Body cover of a wall-climbing toy spider. It should look like a furry head and abdomen, and weigh little.

Datum: mid-line at the running surface; x sideways, y rearward, z up, in mm.

- Screws, 1.7 mm, from below: seats at (0, −56, 16) and (±24.5, 54.5, 13.3).
- Leg roots: 9.2 wide, up to z 16.5, at y −49.5, −20, 0.5 and 22; they rock 7°. The rear legs climb from x 41.5. The cover is lowered over the leg shafts.
- Eye lamps: 3 mm, facing forward at x ±8.6, z 17.8.
- Infrared receiver: 5 × 2.8 × 7, upright at y 48, top at z 50.8.
- Two feelers: 3.6 mm bosses at (±19.3, −55.5), undersides at z 17.3, each glued and held by a 1.7 mm screw from below; about 6 N nose-on.
- Fan motor reaches z 25.3 at y 41.5; its air must escape.
- Switch and socket at the tail: x ±10, up to z 15.8. They stand on the main board, top at z 13.3, which has pads live from the cell; a pin poked in at the tail must not reach them.
- Indoor use, with falls; 100,000 a year.

Low mass and a furry look point to one thin moulding under flock. HIPS is cheap, moulds well at 0.8 mm and takes the flock's adhesive. Two domes make most of the body: an abdomen about 90 mm wide and 51 mm high, and a head 64 mm wide and 36 mm high.

All leg openings run down to the rim. Cavity and core can then form them without slides, the shell drops over the shafts, and the fan's air gets out. The rear openings rise to 28 mm, since those legs climb early. The tail is open in the same way. Only the eye holes need a slide.

Three drafted bosses take the screws that hold the cover. Each feeler sits in a 3.8 mm cup, 2.2 mm deep, on a 1.2 mm ledge, through which its own screw passes. A bare ledge would put the nose load into thin skin, so two ribs behind each cup carry it into the roof. The receiver has a pocket in the abdomen, with a round well for glue. Behind the switch, a baffle comes down to 0.45 mm above the board, but for a notch over two resistors, and keeps pins from the live pads.

CAD program (CadQuery, mm):

```python
"""Shell."""

import math
import cadquery as cq

WALL, SKIN, THIN = 0.9, 0.8, 0.65  # of the chassis and the bosses, of the shell, and of the nylon covers
DRAFT = 0.6  # degrees, on ribs, bosses and walls
PLAY = 0.2
SIDES = {"left": 1, "right": -1}
PILOT_D, CLEAR_D, BOSS_D = 1.4, 2.0, 3.6


class Dome:
    def __init__(self, x, y, across, along, high, full, lean=0):
        self.x, self.y = x, y
        self.across, self.along, self.high = across, along, high
        self.full, self.lean = full, lean


RIM_Z, EQUATOR_Z = 4, 3
EVEN = 0.1  # a dome is fuller inside by so much of its wall, which keeps the skin even round the shoulder
ABDOMEN = Dome(0, 26.3, 45.3, 42.5, 48, 0.64)
HEAD = Dome(0, -32, 32, 30.2, 33, 0.64)
WAIST = Dome(0, -3, 31.5, 17, 25, 0.64)  # fills the crease between them at the sides
FANG = Dome(5.1, -60.5, 6.2, 6.8, 13, 0.75, 2.5)
ARCHES = [(-49.3, 21, 18.6), (-19.5, 21, 20), (2.6, 16.4, 19.5), (25.2, 21.2, 28)]  # for the legs: y, width, top
ARCH_X = 12.6  # the arches begin so far from the middle
TAIL_ARCH = (33, 16.6)  # for the switch and the charging socket: width, top
BAFFLE_X, BAFFLE_Y, BAFFLE_GAP = (-TAIL_ARCH[0] / 2, 2), 3.3, 0.45  # over the board, it keeps pins in that arch from the cell's live pads
DIVIDER_X, BAFFLE_NOTCH = (-3.9, -6.2), (5, 1)  # two resistors lie under the baffle, behind the switch; its notch for them: width, height
EYE_X, EYE_TIP_Y, EYE_Z = 8.6, -60.1, 17.8
LED_D = 3
LED_FLANGE = (3.8, 1)
LED_LENGTH = 5.2
RECEIVER, RECEIVER_PITCH, LEAD_WIDTH = (5, 2.8, 7), 2.54, 0.5  # minicast infrared receiver: width, thickness, height; its three leads
RECEIVER_Y, RECEIVER_TOP, LENS_D, GLUE_WELL_D = 48, 50.8, 3, 3.4
SHELL_SCREWS, SHELL_PILOTS = [(0, -56), (24.5, 54.5), (-24.5, 54.5)], (6, 10, 10)  # the bosses are cored nearly up to the skin
CLIP_X, CLIP_GAP = 7, 1.2  # forks in the roof grip the two leads of each eye
CLIPS = [(-32, 32.2), (-11, 24.2), (20, 46.6)]  # y, and the height of their tips
LEG_Z = 11.5
GLUE_GAP = 0.05
PALP_WIDTH, PALP_DEPTH = 9.2, 4.7
PALP_AT = (18.6, -55.2, 17.3)  # on its ledge in the shell
PALP_SCREW = (0.7, -0.3)
LEDGE_T = 1.2
LEDGE_Z = PALP_AT[2] - LEDGE_T
CUP_D, CUP_HIGH, CUP_BACK, CUP_TURN = BOSS_D + PLAY + 2 * SKIN, 2.2, 1.6, 55  # on the ledge, round the palp's boss; it runs back into the head, turned inward
BRACE_TURN, BRACE_FOOT, BRACE_RISE, BRACE_REACH = 25, 4.5, 53, 20  # two ribs behind each cup: turned inward, level so far from the screw, then rising
EYE_SEAT_Y = EYE_TIP_Y + LED_LENGTH - LED_FLANGE[1]
JOURNAL_D = 4.6
BEARING_WALL = 1.4
LUG_TOP = LEG_Z + JOURNAL_D / 2 + PLAY + BEARING_WALL
RETAINER_TOP = LUG_TOP + THIN
BOARD_Y, BOARD_Z, BOARD_T = 57, 12.5, 0.8
BOARD_TOP = BOARD_Z + BOARD_T
SHELL_SEAT_Z = (RETAINER_TOP, BOARD_TOP, BOARD_TOP)


def rib(xs, ys, zs):
    """A drafted block that grows from the first z to the second, where it has the given sizes."""
    length = abs(zs[1] - zs[0])
    spread = 2 * length * math.tan(math.radians(DRAFT))
    foot = cq.Plane(origin=(sum(xs) / 2, sum(ys) / 2, zs[0]), xDir=(1, 0, 0), normal=(0, 0, zs[1] - zs[0]))
    return (
        cq.Workplane(foot)
        .rect(abs(xs[1] - xs[0]) + spread, abs(ys[1] - ys[0]) + spread)
        .extrude(length, taper=DRAFT)
    )


def boss(at, zs, d):
    """A drafted round that grows from the first z to the second, where it has the diameter d."""
    length = abs(zs[1] - zs[0])
    cone = cq.Solid.makeCone(
        d / 2 + length * math.tan(math.radians(DRAFT)),
        d / 2,
        length,
        cq.Vector(at[0], at[1], zs[0]),
        cq.Vector(0, 0, math.copysign(1, zs[1] - zs[0])),
    )
    return cq.Workplane(obj=cone)


def block(xs, ys, zs):
    return cq.Workplane(origin=(sum(xs) / 2, sum(ys) / 2, sum(zs) / 2)).box(
        abs(xs[1] - xs[0]), abs(ys[1] - ys[0]), abs(zs[1] - zs[0])
    )


def turned(points):
    """Revolves an outline about the z axis, given as (radius, z)."""
    return cq.Workplane("XZ").polyline(points).close().revolve(360, (0, 0, 0), (0, 1, 0))


def pilot(at, z, way, depth):
    """A screw's pilot hole with its lead-in, from a boss's end at z."""
    r, lead = PILOT_D / 2, 0.25
    hole = turned([(0, 0), (r + lead, 0), (r, way * lead), (r - depth * math.tan(math.radians(DRAFT)), way * depth), (0, way * depth)])
    return hole.translate((at[0], at[1], z))


def bore(d, zs, lead=0.15, at=(0, 0)):
    """A bore along z, with a lead-in at its mouth, the first z."""
    way = math.copysign(lead, zs[1] - zs[0])
    hole = turned([(0, zs[0]), (d / 2 + lead, zs[0]), (d / 2, zs[0] + way), (d / 2, zs[1]), (0, zs[1])])
    return hole.translate((at[0], at[1], 0))


def about(middle, size):
    return middle - size / 2, middle + size / 2


def dome(d, wall=0.0, side=1):
    half, high, full = d.across - wall, d.high - wall, d.full + EVEN * wall / d.high
    round_dome = (
        cq.Workplane("XZ")
        .moveTo(half, 0)
        .bezier([(0.98 * half, full * high), (full * half, high), (0, high)], includeCurrent=True)
        .lineTo(0, 0)
        .close()
        .revolve(360, (0, 0, 0), (0, 1, 0))
    )
    way, stretch = (-1 if d is ABDOMEN else 1), (d.along - wall) / half
    matrix = cq.Matrix([
        [0, -way, 0, side * d.x],
        [way * stretch, 0, d.lean / d.high, d.y],
        [0, 0, 1, EQUATOR_Z],
    ])
    return cq.Workplane(obj=round_dome.solids().val().transformGeometry(matrix))


def palp_screw(side):
    return side * (PALP_AT[0] + PALP_SCREW[0]), PALP_AT[1] + PALP_SCREW[1]


def cup_outline(side, z, grow=0.0):
    """A palp's cup seen from above, so much larger"""
    d = CUP_D + 2 * grow
    return (
        cq.Workplane(origin=(*palp_screw(side), z))
        .transformed(rotate=(0, 0, side * CUP_TURN))
        .center(0, CUP_BACK / 2)
        .slot2D(CUP_BACK + d, d, 90)
    )


def over_ledges(high=18):
    """The palps' footprints, drafted upward from the undersides of their ledges."""
    part = cq.Workplane()
    for side in SIDES.values():
        outlines = []
        for up in (0, high):
            grow = up * math.tan(math.radians(3 * DRAFT))
            outlines.append(
                cq.Sketch()
                .ellipse(PALP_WIDTH / 2 + grow, PALP_DEPTH + 2 * grow)
                .push([(0, 5)])
                .rect(20, 10, mode="i")
                .clean()
                .moved(cq.Location((side * PALP_AT[0], PALP_AT[1] - grow, LEDGE_Z + up)))
            )
        part = part.union(cq.Workplane().placeSketch(*outlines).loft())
        part = part.union(cup_outline(side, LEDGE_Z, 0.05).extrude(high, taper=-3 * DRAFT))
    return part


def palp_braces():
    """Two ribs inside the head carry each palp's cup into the roof, so that in a fall the nylon palp gives before the shell"""
    pair = cq.Workplane()
    for way in (-1, 1):
        pair = pair.union(rib(about(way * (CUP_D - SKIN) / 2, SKIN), (0, BRACE_REACH), (EQUATOR_Z + HEAD.high, LEDGE_Z)))
    pair = pair.intersect(
        cq.Workplane(origin=(0, BRACE_FOOT, LEDGE_Z))
        .transformed(rotate=(BRACE_RISE, 0, 0))
        .rect(100, 100)
        .extrude(100)
    )
    part = cq.Workplane()
    for side in SIDES.values():
        part = part.union(pair.rotate((0, 0, 0), (0, 0, 1), side * BRACE_TURN).translate((*palp_screw(side), 0)))
    return part.intersect(dome(HEAD, SKIN / 2))


def shell_body(wall=0.0):
    """The shell's outer form; with a wall, the room inside it."""
    part = dome(ABDOMEN, wall).union(dome(HEAD, wall)).union(dome(WAIST, wall))
    for side in SIDES.values():
        part = part.union(dome(FANG, wall, side))
    return part


def arch(side, middle, width, top, length):
    half, high = width / 2, top - RIM_Z
    return (
        cq.Workplane("YZ", origin=(side * ARCH_X, 0, 0))
        .moveTo(middle - half, RIM_Z)
        .bezier([(middle - half + 0.4, RIM_Z + 0.75 * high), (middle - 0.8 * half, top), (middle, top)], includeCurrent=True)
        .bezier([(middle + 0.8 * half, top), (middle + half - 0.4, RIM_Z + 0.75 * high), (middle + half, RIM_Z)], includeCurrent=True)
        .lineTo(middle + half, 0)
        .lineTo(middle - half, 0)
        .close()
        .extrude(side * length)
    )


def shell_arches(footprints, braces):
    part = cq.Workplane()
    for side in SIDES.values():
        for y, width, top in ARCHES:
            part = part.union(arch(side, y, width, top, 60))
    part = part.cut(footprints).cut(braces)
    return part.union(rib(about(0, TAIL_ARCH[0]), (BOARD_Y + BAFFLE_Y + SKIN, BOARD_Y + 40), (0, TAIL_ARCH[1])))


def eye_holes():
    """Bores for the T-1 lamps, along y."""
    return (
        cq.Workplane("XZ", origin=(0, EYE_SEAT_Y + 0.2, 0))
        .pushPoints([(side * EYE_X, EYE_Z) for side in SIDES.values()])
        .circle(LED_D / 2 + GLUE_GAP)
        .extrude(30)
    )


def receiver_well():
    """The receiver's pocket in the abdomen, as wide as its three leads, with a slot for them and a round well in front for the glue."""
    width, thick, high = 2 * RECEIVER_PITCH + LEAD_WIDTH + PLAY, *RECEIVER[1:]
    floor = RECEIVER_TOP - high
    return (
        rib(about(0, width), (RECEIVER_Y - thick / 2 - GLUE_GAP, RECEIVER_Y + thick / 2 + LENS_D / 2), (RECEIVER_TOP + 2, floor))
        .union(boss((0, RECEIVER_Y - thick / 2), (RECEIVER_TOP + 2, floor + 1), GLUE_WELL_D))
        .union(block(about(0, width), about(RECEIVER_Y, 1.2), (floor, floor - WALL)))
    )


def shell_fittings(middle_skin, braces):
    """Baffle, bosses, seats, clips and ribs inside the shell"""
    _, thick, high = RECEIVER
    roof, top = EQUATOR_Z + HEAD.high, EQUATOR_Z + ABDOMEN.high
    part = rib(BAFFLE_X, about(BOARD_Y + BAFFLE_Y, SKIN), (roof, BOARD_TOP + BAFFLE_GAP))
    part = part.cut(rib(about(sum(DIVIDER_X) / 2, BAFFLE_NOTCH[0]), about(BOARD_Y + BAFFLE_Y, 2 * SKIN), (BOARD_TOP, BOARD_TOP + BAFFLE_NOTCH[1])))
    for x, y in SHELL_SCREWS[1:]:  # a gusset ties each rear boss to the skin
        part = part.union(rib((x, math.copysign(ABDOMEN.across, x)), about(y, SKIN), (roof, BOARD_TOP + 1)))
    for at, z, depth in zip(SHELL_SCREWS, SHELL_SEAT_Z, SHELL_PILOTS):
        part = part.union(boss(at, (roof, z), BOSS_D)).cut(pilot(at, z, 1, depth))
    for side in SIDES.values():
        part = part.union(rib(about(side * EYE_X, LED_D + 2 * SKIN), (EYE_TIP_Y - 2, EYE_SEAT_Y - GLUE_GAP), (roof, EYE_Z - LED_D / 2 - SKIN)))
        for y, z in CLIPS:
            for way in (-1, 1):
                part = part.union(rib(about(side * CLIP_X + way * (CLIP_GAP + SKIN) / 2, SKIN), about(y, 2), (z + 6, z)))
    part = part.union(rib(about(0, 2 * (RECEIVER_PITCH + LEAD_WIDTH + SKIN)), (RECEIVER_Y - thick / 2 - SKIN, RECEIVER_Y + thick / 2 + LENS_D / 2 + SKIN), (top, RECEIVER_TOP - high - WALL)))
    part = part.union(boss((0, RECEIVER_Y - thick / 2), (top, RECEIVER_TOP - high + 1 - SKIN), GLUE_WELL_D + 2 * SKIN))
    return part.intersect(middle_skin).union(braces)


def palp_ledges(footprints, middle_skin):
    """Each palp's boss is glued in a cup on a ledge over the front arch, and screwed from below"""
    part = footprints.intersect(block((-60, 60), (-80, 80), (0, PALP_AT[2])))
    for side in SIDES.values():
        part = part.union(cup_outline(side, PALP_AT[2]).extrude(CUP_HIGH, taper=DRAFT))
    part = part.cut(middle_skin)
    for side in SIDES.values():
        part = part.cut(bore(BOSS_D + PLAY, (PALP_AT[2] + CUP_HIGH, PALP_AT[2]), 0.3, palp_screw(side)))
        part = part.cut(cq.Workplane(origin=(*palp_screw(side), LEDGE_Z)).circle(CLEAR_D / 2).extrude(LEDGE_T))
    return part


middle_skin = shell_body(SKIN / 2)
footprints = over_ledges()
braces = palp_braces()

shell = (
    shell_body()
    .cut(shell_body(SKIN))
    .union(shell_fittings(middle_skin, braces))
    .cut(shell_arches(footprints, braces))
    .union(palp_ledges(footprints, middle_skin))
    .cut(eye_holes())
    .cut(receiver_well())
    .cut(block((-60, 60), (-80, 80), (0, RIM_Z)))
)

result = shell
```
